- Function: joins one landing leg of a 46 kg spray drone to the underside of its hub.
- Datum O: where the leg's axis meets the flat hub floor. The leg leans 21 degrees outward from the vertical.
- Leg: round tube, 20 mm outside. Its end lies 11 mm from O along the axis. A 3.2 mm cross hole lies 36 mm from O, in the plane of the lean.
- Floor: four 4.5 mm holes with M4 threads above them, at ±14.5 mm from O in the direction of the lean and ±17.5 mm across it.
- Another fitting on the leg begins 58 mm from O.
- Worst landing, 3 g on one side: about 44 N m in the plane of the lean, either way, and 630 N along the leg.
- Outdoors, wet, with farm chemicals.
- Yearly need: 12,000.

A leaning tube on a flat floor, 12,000 times a year, suits a moulding in PA6-GF30. The barrel is 26 mm across at its root and reaches 46 mm from O, clear of the next fitting. At 44 N m its root sees about 43 MPa nominal. The corner there has a 2.5 mm radius, and gussets run in both planes. I estimate a peak of 80 MPa against 110 for damp material, which is to be tested.

A weld line round the barrel would be weaker. The mould is therefore fed through the middle of a 3 mm web above the leg's end. The sprue's stub is drilled out at 14 mm, and the remaining ring is the leg's stop.

The flange is 46 x 46 x 4.5 mm. Its screws, 29 mm apart in the bending plane, pull about 44 / 0.029 / 2 = 760 N each. The seat is reamed to 20.2 mm with a lead-in, and a cross bolt holds the leg.

The model, in FreeCAD:

```python
"""Leg socket."""

import FreeCAD as App
import Part
from FreeCAD import Vector
from math import cos, hypot, radians, sin, tan

DRAFT = 0.6  # least draft of the mouldings, degrees
DRILL_POINT = 118
M3_CLEAR, M4_CLEAR = 3.4, 4.5
LEG_D = 20
SPLAY = 21
FITTING_D = 26
FITTING_BORE = 20.2
LEG_SEAT_CORE = 19.8
FITTING_LEAD = 0.8
LEG_SOCKET_L, LEG_SOCKET_BOLT, LEG_END = 46, -36, -11
LEG_FLANGE, LEG_FLANGE_T, LEG_SCREW_X, LEG_SCREW_Y = (46, 46), 4.5, 14.5, 17.5  # the outer screws pass the leaning socket
LEG_SOCKET_FILLET = 2.5  # where the barrel meets the flange
LEG_SOCKET_WEB, LEG_SOCKET_GATE = 3, 14  # the web above the leg's end carries the sprue, and is drilled out to a ring


def slope(angle):
    return tan(radians(angle))


def post(d, height, draft=DRAFT):
    """A round boss or hole that narrows with height; a negative draft widens it."""
    return Part.makeCone(d / 2, d / 2 - height * slope(draft), height)


def rectangle(x, y, z, r=0):
    """A centred rectangular wire at height z, with corners of radius r."""
    a, b = x / 2 - r, y / 2 - r
    corners = [(a, b), (-a, b), (-a, -b), (a, -b)]
    if r == 0:
        return Part.makePolygon([Vector(cx, cy, z) for cx, cy in corners + corners[:1]])
    arcs = [
        [Vector(cx + r * cos(radians(90 * i + t)), cy + r * sin(radians(90 * i + t)), z) for t in (0, 45, 90)]
        for i, (cx, cy) in enumerate(corners)
    ]
    edges = []
    for arc, following in zip(arcs, arcs[1:] + arcs[:1]):
        edges.append(Part.Arc(*arc).toShape())
        edges.append(Part.LineSegment(arc[2], following[0]).toShape())
    return Part.Wire(edges)


def drafted_block(x, y, top, depth, draft, r=0):
    """A rectangular block that narrows from its top downward."""
    inset = depth * slope(draft)
    upper = rectangle(x, y, top, r)
    lower = rectangle(x - 2 * inset, y - 2 * inset, top - depth, max(r - inset, 0))
    return Part.makeLoft([upper, lower], True, True)


def drilled_hole(d, depth):
    """A blind hole from z = 0 downward, with the drill's point."""
    end = Vector(0, 0, -depth)
    point = Part.makeCone(d / 2, 0, d / 2 / slope(DRILL_POINT / 2), end, Vector(0, 0, -1))
    return Part.makeCylinder(d / 2, depth, end).fuse(point)


def seat_core(depth):
    """The core of a leg's seat with its lead-in, from the mouth on z = 0 inward."""
    return post(LEG_SEAT_CORE, depth).fuse(post(FITTING_BORE + 2 * FITTING_LEAD, 2 * FITTING_LEAD, 45))


HUB_FLOOR = App.Placement(Vector(0, 0, 0), App.Rotation(Vector(0, 1, 0), SPLAY))  # the hub's floor, as the leg socket sees it


def above_floor(offset):
    """The space above a plane parallel to the hub's floor."""
    return Part.makeBox(200, 200, 100, Vector(-100, -100, offset)).transformed(HUB_FLOOR.toMatrix())


def at_barrel_root(edge):
    """Whether an edge runs where the barrel meets the underside of the flange."""
    return all(
        hypot(v.X, v.Y) < FITTING_D / 2 + 1
        and abs(HUB_FLOOR.inverse().multVec(v.Point).z + LEG_FLANGE_T) < 0.01
        for v in edge.Vertexes
    )


def leg_socket_moulding():
    """z = 0 where the leg's axis meets the hub floor."""
    wide, long = LEG_FLANGE[0] * cos(radians(SPLAY)), LEG_FLANGE[1]
    flange = drafted_block(wide, long, 12, 28, 1, 5).common(above_floor(-LEG_FLANGE_T))
    barrel = post(FITTING_D, LEG_SOCKET_L + 8).rotated(Vector(0, 0, 0), Vector(1, 0, 0), 180).translated(Vector(0, 0, 8))
    socket = flange.fuse(barrel)

    points = [(-long / 2 + 1, -2), (-FITTING_D / 2 + 1, -30), (FITTING_D / 2 - 1, -30), (long / 2 - 1, -2)]
    profile = Part.makePolygon([Vector(-2, y, z) for y, z in points + points[:1]])
    gussets = Part.Face(profile).extrude(Vector(4, 0, 0))
    socket = socket.fuse(gussets.common(drafted_block(3.2, long, 0, 31, DRAFT)))

    # and two in the plane of the splay
    points = [(1 - wide / 2, 6), (1 - FITTING_D / 2, -26), (FITTING_D / 2 - 1, -30), (wide / 2 - 1, -10)]
    profile = Part.makePolygon([Vector(x, -2, z) for x, z in points + points[:1]])
    gussets = Part.Face(profile).extrude(Vector(0, 4, 0))
    socket = socket.fuse(gussets.common(drafted_block(wide, 3.2, 7, 38, DRAFT)))

    socket = socket.cut(above_floor(0))
    # the gussets part the barrel's root into four arcs
    socket = socket.makeFillet(LEG_SOCKET_FILLET, [e for e in socket.Edges if at_barrel_root(e)])
    socket = socket.cut(seat_core(LEG_SOCKET_L + LEG_END).translated(Vector(0, 0, -LEG_SOCKET_L)))
    return socket.cut(post(LEG_D, 20, -1).translated(Vector(0, 0, LEG_END + LEG_SOCKET_WEB)))


def leg_flange_screws():
    return [
        HUB_FLOOR * App.Placement(Vector(a * LEG_SCREW_X, b * LEG_SCREW_Y, -LEG_FLANGE_T), App.Rotation())
        for a in (1, -1) for b in (1, -1)
    ]


socket = leg_socket_moulding()
bore = drilled_hole(FITTING_BORE, LEG_SOCKET_L + LEG_END).rotated(Vector(0, 0, 0), Vector(1, 0, 0), 180)
socket = socket.cut(bore.translated(Vector(0, 0, -LEG_SOCKET_L)))
socket = socket.cut(Part.makeCylinder(LEG_SOCKET_GATE / 2, LEG_SOCKET_WEB, Vector(0, 0, LEG_END)))
for place in leg_flange_screws():
    socket = socket.cut(Part.makeCylinder(M4_CLEAR / 2, LEG_FLANGE_T).transformed(place.toMatrix()))
socket = socket.cut(Part.makeCylinder(M3_CLEAR / 2, 2 * FITTING_D, Vector(-FITTING_D, 0, LEG_SOCKET_BOLT), Vector(1, 0, 0)))

result = socket
Part.show(result)
```
